Where a cross tube meets a leg of a drone's landing gear, a two-piece clamp joins them. This is the piece on one side of the plane through both tubes; the opposite piece will be made to suit.

- Datum: the point where the tube axes cross.
- The leg is a 28 mm tube, continuous through the joint. Downward, it leans 8° outward from square to the cross tube.
- The cross tube is 22 mm and ends 17 mm short of the datum.
- Neither tube may be drilled.
- The joint passes a pull of 110 N along the cross tube on a hard landing.
- It must come apart with hand tools, without taking off the leg.
- Mud, water and crop chemicals.
- 800 a year of this piece.

With two tubes at an odd angle and 800 pieces a year, moulding is the natural choice: the 8° lean costs nothing once it is in the mould. I use PA6-GF30 with 3 mm walls.

The piece is two half-round shells joined by flat flanges. Nothing is undercut from the parting plane, so the mould needs no slides. The end faces of the shells are up to 16.5 mm high and would drag along the steel if they stood square, so they have 1° of draft: the shells are longest at the parting plane, and at the crown the leg's shell is 0.3 mm shorter at each end, the cross tube's 0.2 mm at its one end. The shell along the leg is 56 mm long. The one along the cross tube reaches 48 mm from the datum and so holds the last 31 mm of that tube.

The edges stop 0.5 mm short of the plane between the tubes. With the opposite piece doing the same, 1 mm stays open and the bolts squeeze the tubes, not the flanges.

Three 4.5 mm holes take M4 bolts: one on each side of the cross tube and one beyond the leg.

CAD program (CadQuery, mm):

```python
"""Tee half B. The origin is the datum; x runs along the cross tube toward the leg, and y points down."""

import math
import cadquery as cq

CLEARANCE = {3: 3.4, 4: 4.5, 5: 5.5, 6: 6.6, 8: 9}
RAIL_Y = 200
LEG_D = 28
LEG_X = 220
KNEE_Z = 430
FOOT = (388, 262)
BRACE_D = 22
TEE_WALL, TEE_GAP, TEE_LEG, TEE_BRACE, TEE_BOLTS = 3, 0.5, 56, 48, ((-22, 20), (-29, -20), (22.5, 4))


def leg_at(z):
    share = (KNEE_Z - z) / (KNEE_Z - LEG_D / 2)
    return cq.Vector(LEG_X + (FOOT[0] - LEG_X) * share, RAIL_Y + (FOOT[1] - RAIL_Y) * share, z)


LEG_WAY = (leg_at(0) - leg_at(KNEE_Z)).normalized()
TEE_LEG_PLANE = cq.Plane((0, 0, 0), (0, 0, 1), (LEG_WAY.y, math.sqrt(1 - LEG_WAY.y**2), 0))
side = -1
TEE_DRAFT = math.tan(math.radians(1))  # slope of the shells' end faces
TEE_ENDS = ((TEE_LEG_PLANE.zDir, TEE_LEG / 2), (TEE_LEG_PLANE.zDir * -1, TEE_LEG / 2), (cq.Vector(-1, 0, 0), TEE_BRACE))  # the way each end faces, and its distance from the datum

tee = (
    cq.Workplane(TEE_LEG_PLANE)
    .workplane(offset=-TEE_LEG / 2 - 1)
    .circle(LEG_D / 2 + TEE_WALL)
    .extrude(TEE_LEG + 2)
)
tee = tee.union(cq.Workplane("YZ").circle(BRACE_D / 2 + TEE_WALL).extrude(-TEE_BRACE - 1))

for way, reach in TEE_ENDS:  # trims the shells to length, longest at the parting plane
    end = cq.Plane(way * reach, None, way + cq.Vector(0, 0, side * TEE_DRAFT))
    tee = tee.cut(cq.Workplane(end).rect(60, 60).extrude(9))

brace_flange = (
    cq.Workplane("XY")
    .polyline([(-6, 27), (-28, 27), (-44, 12), (-44, -12), (-34, -27), (-12, -25)])
    .close()
    .extrude(side * (TEE_GAP + TEE_WALL))
    .edges("|Z")
    .filter(lambda e: -35 < e.Center().x < -27)
    .fillet(7)
)
leg_flange = (
    cq.Workplane("XY")
    .polyline([(0, 18), (0, -16), (28, -4), (30, 12)])
    .close()
    .extrude(side * (TEE_GAP + TEE_WALL))
    .edges("|Z")
    .filter(lambda e: e.Center().x > 20)
    .fillet(7)
)
tee = tee.union(brace_flange).union(leg_flange)

leg_bore = cq.Workplane(TEE_LEG_PLANE).workplane(offset=-TEE_LEG).circle(LEG_D / 2).extrude(2 * TEE_LEG)
brace_bore = cq.Workplane("YZ").circle(BRACE_D / 2).extrude(-TEE_BRACE - 1)
other_half = cq.Workplane("XY").workplane(offset=side * TEE_GAP).rect(120, 120).extrude(-side * (30 + TEE_GAP))
bolts = cq.Workplane("XY").workplane(offset=-10).pushPoints(TEE_BOLTS).circle(CLEARANCE[4] / 2).extrude(20)

result = tee.cut(leg_bore).cut(brace_bore).cut(other_half).cut(bolts)
```
